- This part seals a round suction pad against float glass and carries the pane by friction.
- It must pull at least 3.9 kN at -65 kPa. Upright glass then loads it with 1 kN sideways.
- Datum: the pad disc's flat face, 276 mm across; depths run toward the glass.
- Seven M6 screws on a 220 mm circle, at 45 degree places, reach 9 mm deep. The eighth place is the air port, whose G1/4 stud reaches 1.5 mm deep.
- The screws pull on a steel ring that stays in the part: 244 mm outside, 196 inside, 6 thick. Washers 12 mm across and 1.6 thick lie between disc and ring.
- No air may leak past screws or port.
- Rain, dust, glass edges; replaced on site.
- 1,200 a year; one simple tool is affordable.

A pull of 3.9 kN at -65 kPa needs a circle of 277 mm. I make the lip 300 mm across, which works on about 286 once pressed down, and gives 4.2 kN.

Sealing and carrying are separate jobs. A thin lip, 3 mm at its tip, stands 5 mm before the rest and finds the glass first. Inside it a stout rib takes the pressure and the side load. Eight slots in the rib let the vacuum through to the lip.

The side load asks for a friction of 1 / 4.2 = 0.24. Dry glass gives about 0.5, and so 2.1 kN, twice the load. Wet glass may give only 0.2: the pad then holds 0.84 kN, a sixth too little, and an upright pane slides. So the pad grips dry glass only: glass and rib are wiped dry, under cover, before they meet, and from then on the lip keeps the rain off the rib. Where that can't be done, the pane isn't lifted. A fixed support under its lower edge wouldn't do instead, since the lifter turns the pane and another edge comes down. I ask the lifter's designer to put this rule in the manual and on a sign at the controls.

Nitrile is pressed in a two-part mould over the steel ring. The skin above the ring is 1.6 mm, as thick as the washers, so the screws clamp metal on metal and can't crush the rubber. Two beads, 0.5 mm high, one inside the screw circle and one round the port, are squeezed by about a quarter, skin included, and seal. The screw pockets end blind at 10 mm, so no air passes a thread.

CAD program (CadQuery, mm):

```python
"""Pad seal. The disc's face is z = 0 and the glass lies toward -z, so depths are negative here; the port is on +x."""

import math
import cadquery as cq

DISC_D = 276
DISC_SCREW_R = 110
DISC_PLACES = 8
SEAL_D, SEAL_H = 300, 26
SEAL_BORE, SEAL_BASE, SEAL_POCKET = 190, 13, 10
LIP_LEAD, RIB_SLOTS, RIB_SLOT_W, RIB_SLOT_H = 5, 8, 8, 5  # the free lip stands so far before the rib, whose slots let the vacuum through to it
SEAL_SKIN, SEAL_WASHER_ROOM = 1.6, 12.4  # the screws clamp the disc to the ring through a washer as thick as this skin
BEAD_R, BEAD_W, BEAD_H = 102, 2.5, 0.5  # beads on the skin, squeezed by 24% with it
SEAL_RING_W, SEAL_RING_T, SEAL_PORT_D = 24, 6, 14  # steel ring bonded into the seal; its port clears the G1/4 stud


def holes(d, places, depth):
    return cq.Workplane("XY").pushPoints(places).circle(d / 2).extrude(-depth)


def half_section(profile):
    """The section through the axis z of a round piece, from its (diameter, z) corners."""
    return cq.Workplane("XZ").polyline([(d / 2, z) for d, z in profile]).close()


def circle_of(r, count):
    angles = [math.radians(360 * k / count) for k in range(count)]
    return [(r * math.cos(a), r * math.sin(a)) for a in angles]


PAD_PORT, *PAD_SCREWS = circle_of(DISC_SCREW_R, DISC_PLACES)
LIP_Z, RIB_Z, RIB_D = -SEAL_H, LIP_LEAD - SEAL_H, (DISC_D - 34, DISC_D - 13)
SEAL_PROFILE = [(SEAL_BORE, 0), (DISC_D + 2, 0), (DISC_D + 4, -SEAL_BASE), (SEAL_D, LIP_Z + 1.5), (SEAL_D, LIP_Z), (SEAL_D - 6, LIP_Z),
                (DISC_D - 8, -SEAL_BASE), (RIB_D[1], -SEAL_BASE), (RIB_D[1] - 3, RIB_Z), (RIB_D[0] + 4, RIB_Z),
                (RIB_D[0], -SEAL_BASE), (SEAL_BORE + 2, -SEAL_BASE)]
SEAL_RING_Z = -SEAL_SKIN - SEAL_RING_T


def seal_beads():
    """One inside the screws and one round the port."""
    bead = cq.Workplane("XY").circle(BEAD_R + BEAD_W / 2).circle(BEAD_R - BEAD_W / 2).extrude(BEAD_H)
    port_bead = cq.Workplane("XY").pushPoints([PAD_PORT]).circle(SEAL_PORT_D / 2 + BEAD_W).extrude(BEAD_H)
    port = cq.Workplane("XY").pushPoints([PAD_PORT]).circle(SEAL_PORT_D / 2).extrude(BEAD_H)
    return bead.union(port_bead).cut(port)


def rib_slots():
    return (
        cq.Workplane("XY", origin=(0, 0, LIP_Z))
        .polarArray((RIB_D[0] + RIB_D[1]) / 4, 180 / RIB_SLOTS, 360, RIB_SLOTS)
        .rect((RIB_D[1] - RIB_D[0]) / 2 + 2, RIB_SLOT_W)
        .extrude(LIP_LEAD + RIB_SLOT_H)
    )


# the bonded ring's room
ring_room = (
    cq.Workplane("XY", origin=(0, 0, SEAL_RING_Z))
    .circle(DISC_SCREW_R + SEAL_RING_W / 2)
    .circle(DISC_SCREW_R - SEAL_RING_W / 2)
    .extrude(SEAL_RING_T)
)

result = (
    half_section(SEAL_PROFILE)
    .revolve(360, (0, 0, 0), (0, 1, 0))
    .union(seal_beads())
    .cut(rib_slots())
    .cut(ring_room)
    .cut(holes(SEAL_WASHER_ROOM, PAD_SCREWS, SEAL_SKIN))
    .cut(holes(6, PAD_SCREWS, SEAL_POCKET))  # blind, so that no air passes a screw
    .cut(holes(SEAL_PORT_D, [PAD_PORT], SEAL_BASE))
)
```
